The stem hangs the welding torch under its collision sensor. Measure from the axis about which the torch leans, which is horizontal.

- Above: a flat disc, 63 mm in diameter, its face 421 mm up. Two M5 screws come down through it at ±10 mm, along the plane of lean, and two 4 mm dowels at ±5 mm, square to that.
- Below: the torch's clamp bears on one side of the stem, from 18 mm under the axis to 32 above. Its face lies 10 mm to the side of the disc's middle, and the torch's own axis 30 mm beyond that face. An M6 stud passes through on the axis and is tightened by hand from the other side. A 6 mm pin, 18 mm above the axis, stands 12 mm out of the clamp; it must stop the lean at 30° each way.
- Between: a pointer's bracket on the side away from the clamp, two M5 at ±9 mm, 194 up.

The torch weighs up to 5 kg. Allow 50 N sideways at the wire, 145 mm below the axis. Keep it light; it hangs on a long arm. Twelve a year.

Weight counts here, so it is aluminium: 6061-T6 bar, 35 × 20 mm, sawn to 439 mm and anodised against spatter and scratches. Fifty newtons at the wire bend the top with 50 × 0.566 = 28 N m, and the torch's weight, 40 mm from the stem's middle, adds 49 × 0.04 = 2 N m. Across the 20 mm side those 30 N m make 13 MPa. The tip gives about 2 mm, though, so stiffness is the weak side of a slim stem.

The lean's stops are cut into the stem itself. A curved slot, 6.5 mm wide on an 18 mm radius, lets the clamp's pin move until it meets an end at 30°. It is milled from both sides. About 5 mm of metal stays beside it at either edge; the stress there is about 14 MPa.

The stud has a plain 6.6 mm hole. The top face gets two blind M5 threads and two reamed dowel holes, so a refitted stem returns to its place. The bracket's threads go right through.

The model, in OpenSCAD:

```openscad
// Torch stem.

$fn = 96;
eps = 0.01;

BOTH = [-1, 1];
PITCH = 0.8;  // ISO metric coarse, M5
CLEARANCE = 6.6;  // M6

LEAN = 30;
C_FLANGE_Z = -165;
ARM_T = 12;
STEM_OFFSET = 40;
STEM_W = 35;
STEM_T = 20;
GUARD_L = 90;
STEM_BOLT_D = 5;
STEM_BOLT_L = 16;
STEM_BOLT_GRIP = 6;
STEM_BOLT_X = 10;
STEM_PIN_D = 4;
STEM_PIN_L = 16;
STEM_PIN_GRIP = 8;
STEM_PIN_Y = 5;
PIVOT_Z = -700;
STEM_TAIL = 18;
LEAN_PIN_R = 18;
LEAN_PIN_D = 6;
LEAN_SLOT = [LEAN_PIN_D + 0.5, LEAN - 0.8];  // width, and degrees to each end's centre
POINTER_Z = -530;
POINTER_BOLT_D = 5;
POINTER_BOLT_X = 9;

STEM_TOP = C_FLANGE_Z - ARM_T - GUARD_L - ARM_T - PIVOT_Z;
THREAD_DEPTH = ceil(STEM_BOLT_L - STEM_BOLT_GRIP + 1.5 * PITCH);

function polar(radius, degrees) = radius * [cos(degrees), sin(degrees)];

// Points from one angle up to, but without, the other.
function arc(radius, from, to, centre = [0, 0], n = 48) =
    [for (i = [0 : n - 1]) centre + polar(radius, from + (to - from) * i / n)];

// Through the stem's thickness, along y.
module cross_bore(d, x, z) {
    translate([x, STEM_OFFSET, z])
        rotate([90, 0, 0])
            cylinder(d = d, h = STEM_T + 2 * eps, center = true);
}

// Blind, down from z = 0, with the drill's point.
module drilled_hole(d, depth) {
    rotate_extrude()
        polygon([[0, eps], [d / 2, eps], [d / 2, -depth], [0, -depth - 0.3 * d]]);
}

// Thread, with the tap drill two pitches deeper.
module tapped_hole(d, depth) {
    translate([0, 0, -depth])
        cylinder(d = d, h = depth + eps);
    drilled_hole(d - PITCH, depth + 2 * PITCH);
}

module lean_slot() {
    half = LEAN_SLOT[0] / 2;
    end = LEAN_SLOT[1];
    polygon(concat(
        arc(LEAN_PIN_R + half, 90 - end, 90 + end),
        arc(half, 90 + end, 270 + end, polar(LEAN_PIN_R, 90 + end)),
        arc(LEAN_PIN_R - half, 90 + end, 90 - end),
        arc(half, 270 - end, 450 - end, polar(LEAN_PIN_R, 90 - end))
    ));
}

module stem() {
    difference() {
        translate([-STEM_W / 2, STEM_OFFSET - STEM_T / 2, -STEM_TAIL])
            cube([STEM_W, STEM_T, STEM_TAIL + STEM_TOP]);

        // the lean's two stops
        translate([0, STEM_OFFSET, 0])
            rotate([90, 0, 0])
                linear_extrude(height = STEM_T + 2 * eps, center = true)
                    lean_slot();

        // the lean's knob
        cross_bore(CLEARANCE, 0, 0);

        // the guard's bolts and dowels
        for (s = BOTH) {
            translate([s * STEM_BOLT_X, STEM_OFFSET, STEM_TOP])
                tapped_hole(STEM_BOLT_D, THREAD_DEPTH);
            translate([0, STEM_OFFSET + s * STEM_PIN_Y, STEM_TOP])
                drilled_hole(STEM_PIN_D, STEM_PIN_L - STEM_PIN_GRIP + 2);
        }

        // the pointer's bolts
        for (s = BOTH)
            cross_bore(POINTER_BOLT_D, s * POINTER_BOLT_X, POINTER_Z + 24 - PIVOT_Z);
    }
}

stem();
```
